The front half of a round floor robot's rim is its touch sensor. Heights from the floor, other distances from the robot's centre, mm.
- Skin flush with the side panels: radius 161 at height 33, 153 at 72. The panels start 2.5 ahead of centre, each with a level groove at height 31, 3 to 3.8 wide.
- Travel: 4 back, 1.6 to each side, and askew.
- Guides: two upright shoulder screws, diameter 4, shoulder from height 56.9 to 59.7, at 74 to each side, 117 ahead.
- Two return springs, 7 outside, 6.1 inside, 13.5 long as fitted, at 60 to each side, height 62; rear ends 123.8 ahead. Each presses with 1.1 N as fitted, and with 2 N after 4 mm of travel.
- Chassis towers behind them, faces 125 ahead, take the blow.
- Light beams to break: 29 to each side, 123 ahead, in slots 5 wide from height 59.6.
- Pane: height 31.5 to 57.5, round the front to 20 ahead of centre on each side, for sensors at 45.5.
- Inside the rim, to be cleared over the whole travel: top cover, radius 141.7; chassis, radius 144, but 150 from 2.3 ahead of centre rearward, its front cut down for beams, springs and guides to height 39 from 21 to 49 to each side, and to 28 from 49 to 82; three drop sensors in bosses 26.4 x 10.4, up to height 21, long side along the rim, one in the middle, 143 ahead, and one at 134.5 to each side, 42 ahead.
- Robot: 3.45 kg, 0.28 m/s. Yearly: 150,000.

A head-on blow carries 0.5 x 3.45 x 0.28² = 0.14 J. The springs take about a tenth of that in 4 mm, so the rest goes through solid stops into the towers. I mould the piece in PC-ABS, tough enough for this, with a 3.5 mm wall and level ribs behind it.

Its ends lie 7.5 ahead of centre. That leaves 5 mm to the panels, for the stroke and 1 mm more. A tongue at each end reaches 3.5 mm into the panel's groove and keeps the long ends level.

Back and to a side at once, the rim shifts by √(4² + 1.6²) = 4.3 mm. Its lips leave 4.6 mm to the top cover and 5 mm to the chassis. But the notch for the middle drop sensor is too narrow. Straight back, its flanks clear the boss by 0.4 mm; with the full 1.6 mm to a side as well, one would run 0.8 mm into the boss, which would then take the blow. Each flank must move out by 2 mm, which leaves 0.7 mm; the model below doesn't have this yet.

Each tab is 2.2 thick under a 2.8 shoulder, so it slides freely. Its window is a V that widens towards the front: the springs draw the screw into the point, which centres the bumper, and a blow frees it sideways. The blades end 1.2 mm short of the beams, so contact shows early in the stroke. The mould opens to the front, and two slides form the tabs' windows.

The model, in build123d:

```python
"""Bumper."""

import math
from build123d import *

SIDES = (1, -1)  # left, right
DRAFT, SHUT_OFF = 0.6, 4  # degrees; the second where the halves of a mould meet along its pull
WALL = 3.5
RIM_IN, RIM_TOP = 146.3, 73
CREASE, SHOULDER, WAIST = (153, 72), (158.4, 56), (161, 33)
REAR_SKIRT = ((160.7, 25), (159.6, 18), (157.5, 15.6), (150.4, 14.3))
BUMPER_SKIRT = ((160.8, 28), (160, 23.5), (157.5, 19.8), (149, 17.5))
BUMPER_END = -7.5
PANEL_START = -2.5
WINDOW_Z = (31.5, 57.5)
WINDOW_END = -20
HEIGHT = 80
BAND = (15.5, 17.5)
BOARD_Z = 56
BOARD_T = 1.6
BUMP = 4
SWAY = 1.6
POST_X = 60
POST_Z = 62
POST_D = 5
SPRING_SEAT = -137.3
TOWER = (11, -125, -115)
TAB_AT, TAB_Z, SHOULDER_SCREW = (74, -117), (57, 59.4), (4, 2.8, 9.5)  # shoulder's diameter and height, flange
TONGUE_X, TONGUE_Z = (152, 155.6), 31
GATE_AT = (29, -123)
BLADE_END = -124.2


def polar(r, degrees, x=0, y=0):
    return x + r * math.cos(math.radians(degrees)), y + r * math.sin(math.radians(degrees))


def heading(a, b):
    return math.degrees(math.atan2(b[1] - a[1], b[0] - a[0]))


def disc(d, x=0, y=0):
    return Face(Wire.make_circle(d / 2, Plane(origin=(x, y, 0))))


def chain(points):
    """Edges through (x, y) corners; (x, y, r) rounds a corner, and [x, y] is the middle of an arc."""
    run = []
    for k, p in enumerate(points):
        if len(p) == 3 and p[2]:
            here = Vector(*p[:2])
            a, b = ((Vector(*points[(k + way) % len(points)][:2]) - here).normalized() for way in (-1, 1))
            half = math.radians(a.get_angle(b)) / 2
            cut, middle = p[2] / math.tan(half), (a + b).normalized() * (p[2] / math.sin(half) - p[2])
            run += [(here + a * cut, False), (here + middle, True), (here + b * cut, False)]
        else:
            run.append((Vector(*p[:2]), isinstance(p, list)))
    edges = []
    for k, (p, is_middle) in enumerate(run):
        q, arc = run[(k + 1) % len(run)]
        if arc:
            edges.append(Edge.make_three_point_arc(p, q, run[(k + 2) % len(run)][0]))
        elif not is_middle and (q - p).length > 1e-6:
            edges.append(Edge.make_line(p, q))
    return edges


def outline(*points):
    return Face(Wire(chain(points)))


def symmetric(*half):
    """An outline from its +x half."""
    return outline(*half, *(type(p)((-p[0], *p[1:])) for p in half[::-1] if p[0]))


def rect(x0, x1, y0, y1, r=0):
    return outline((x0, y0, r), (x1, y0, r), (x1, y1, r), (x0, y1, r))


def centred(w, h, x=0, y=0, r=0):
    return rect(x - w / 2, x + w / 2, y - h / 2, y + h / 2, r)


def belt(*circles):
    """The outline drawn taut round (x, y, r) circles, which are listed anticlockwise."""
    normals = [heading(a, b) - math.degrees(math.acos((a[2] - b[2]) / math.dist(a[:2], b[:2]))) for a, b in zip(circles, circles[1:] + circles[:1])]
    points = []
    for (x, y, r), start, end in zip(circles, normals[-1:] + normals, normals):
        points += [polar(r, start, x, y), list(polar(r, start + (end - start) % 360 / 2, x, y)), polar(r, end, x, y)]
    return outline(*points)


def both(face):
    return [face, face.mirror(Plane.YZ)]


def pair(x, y):
    return [(s * x, y) for s in SIDES]


def discs(d, places):
    return [disc(d, *p[:2]) for p in places]


def faces_of(sketch):
    return [face for item in (sketch if isinstance(sketch, list) else [sketch]) for face in item.faces()]


def prisms(sketch, z0, z1, draft=DRAFT, on=Plane.XY):
    """The sketch, true at z0, drawn to z1 and narrowing by the draft."""
    out = []
    for face in faces_of(sketch):
        way = Vector(0, 0, z1 - z0)
        solid = Solid.extrude(face.translate((0, 0, z0)), way)
        if draft:
            walls = [f for f in solid.faces() if abs(f.normal_at().Z) < 0.5]
            solid = solid.draft(walls, Plane(origin=(0, 0, z0), z_dir=way), draft)
        out.append(solid.moved(on.location))
    return out


def pad(sketch, z0, z1, draft=DRAFT, on=Plane.XY):
    add(prisms(sketch, z0, z1, draft, on))


def pocket(sketch, z0, z1, draft=DRAFT, on=Plane.XY):
    add(prisms(sketch, z0, z1, draft, on), mode=Mode.SUBTRACT)


def ring(profile, start=0, sweep=360):
    """A (radius, z) profile turned about z."""
    return Solid.revolve(outline(*profile).moved(Plane.XZ.location), sweep, Axis.Z).rotate(Axis.Z, start)


def turned(profile, places=((0, 0),), mode=Mode.ADD, start=0, sweep=360):
    solid = ring(profile, start, sweep)
    add([solid.translate((x, y, 0)) for x, y in places], mode=mode)


ALONG_Y = Plane.XZ  # sketch in x and z, heights in -y


def skin(skirt, depth=0):
    """The rim's profile from its top lip to its bottom lip, at a depth under the surface."""
    belly, knee, heel, lip = skirt
    return [
        (RIM_IN, RIM_TOP - depth), (CREASE[0] - 0.75 * depth, CREASE[1] - depth), [SHOULDER[0] - 1.03 * depth, SHOULDER[1]], (WAIST[0] - depth, WAIST[1]),
        [belly[0] - depth, belly[1]], (knee[0] - 0.95 * depth, knee[1] + 0.55 * depth), (heel[0] - 0.5 * depth, heel[1] + depth), (lip[0], lip[1] + depth),
    ]


def rim_wall(skirt, start, sweep):
    turned(skin(skirt) + skin(skirt, WALL)[::-1], start=start, sweep=sweep)


def rim_ribs(levels, inner, start, sweep):
    """Level ribs behind the rim"""
    outer = WAIST[0] - WALL + 0.8
    add([ring([(inner, z - 1), (outer, z - 1.45), (outer, z + 1.45), (inner, z + 1)], start, sweep) for z in levels])


def rim_room(skirt, depth):
    """All that lies inside the rim, to a depth under its surface."""
    return ring([(0, RIM_TOP - depth), *skin(skirt, depth), (0, skirt[-1][1] + depth)], start=-90 if skirt is REAR_SKIRT else 90)


def window_opening(more=0):
    low, high = WINDOW_Z[0] + 2.5 - more, WINDOW_Z[1] - 2.5 + more
    band = ring([(150, low + 2.2), (166, low - 1.2), (166, high + 2.2), (150, high - 2)], start=180, sweep=180)
    return band & prisms(rect(-170, 170, -170, WINDOW_END - 11 + more), 0, HEIGHT, 0)[0]


def tab_windows():
    """Each is a V that centres the bumper on its screw, and widens ahead, so that the bumper can give way to the rear, to a side, or askew."""
    (x, y), r = TAB_AT, SHOULDER_SCREW[0] / 2 + 0.1
    corners = ((0, -0.08), (-SWAY, -2), (-SWAY, -BUMP - 0.3), (SWAY, -BUMP - 0.3), (SWAY, -2))
    return both(belt(*((x + u, y + v, r) for u, v in corners)))


def lip_notches():
    """For the drop sensors. The middle one is too narrow: each flank must move out by 2."""
    return [symmetric((10, -153.4, 2), (17, -145)), *both(outline((132, -60), (140.2, -58), (146, -35), polar(15, 90 - SHUT_OFF, 146, -35), (132, -20)))]


with BuildPart() as inner:
    posts = pair(POST_X, POST_Z)
    pad(discs(POST_D, posts), -SPRING_SEAT + 8, -SPRING_SEAT - 4, on=ALONG_Y)  # pilots of the springs
    pad([f for x, z in posts for f in (centred(8, 1.4, x, z), centred(1.4, 8, x, z))], -SPRING_SEAT, -SPRING_SEAT + 8, -DRAFT, ALONG_Y)
    pad(both(centred(1.6, 8, POST_X - 4.6, POST_Z - 1)), BUMP - TOWER[1] + 0.1, 148, -DRAFT, ALONG_Y)  # stops
    pad(both(centred(1.4, 4.4, GATE_AT[0], BOARD_Z + BOARD_T + 5)), -BLADE_END, 156, -DRAFT, ALONG_Y)  # blades for the light gates
    pad(both(rect(TAB_AT[0] - 5.75, TAB_AT[0] + 5.75, TAB_Z[0] + 0.05, TAB_Z[1] - 0.15)), -TAB_AT[1] - 4.4, 145, -DRAFT, ALONG_Y)  # tabs
    pocket(tab_windows(), TAB_Z[0] - 1, TAB_Z[1] + 1, 0)
    add(rim_room(BUMPER_SKIRT, 1), mode=Mode.INTERSECT)
with BuildPart() as bumper:
    rim_wall(BUMPER_SKIRT, 180, 180)
    rim_ribs((TONGUE_Z, TONGUE_Z - 5.3), TONGUE_X[0], 180, 180)
    pocket(rect(-170, 170, BUMPER_END, 10), 0, HEIGHT, 0)
    add(window_opening(), mode=Mode.SUBTRACT)
    pocket(lip_notches(), BAND[1] - 1, 24, 0)
    tongue = outline(*((x, TONGUE_Z + s * half) for s in SIDES for x, half in zip(TONGUE_X[::s], (1, 1.3)[::s])))
    pad(both(tongue), 0.5 - BUMPER_END, -PANEL_START - 3.5, on=ALONG_Y)  # runs between two ribs of the side panel
    add(inner.part)

result = bumper.part
```
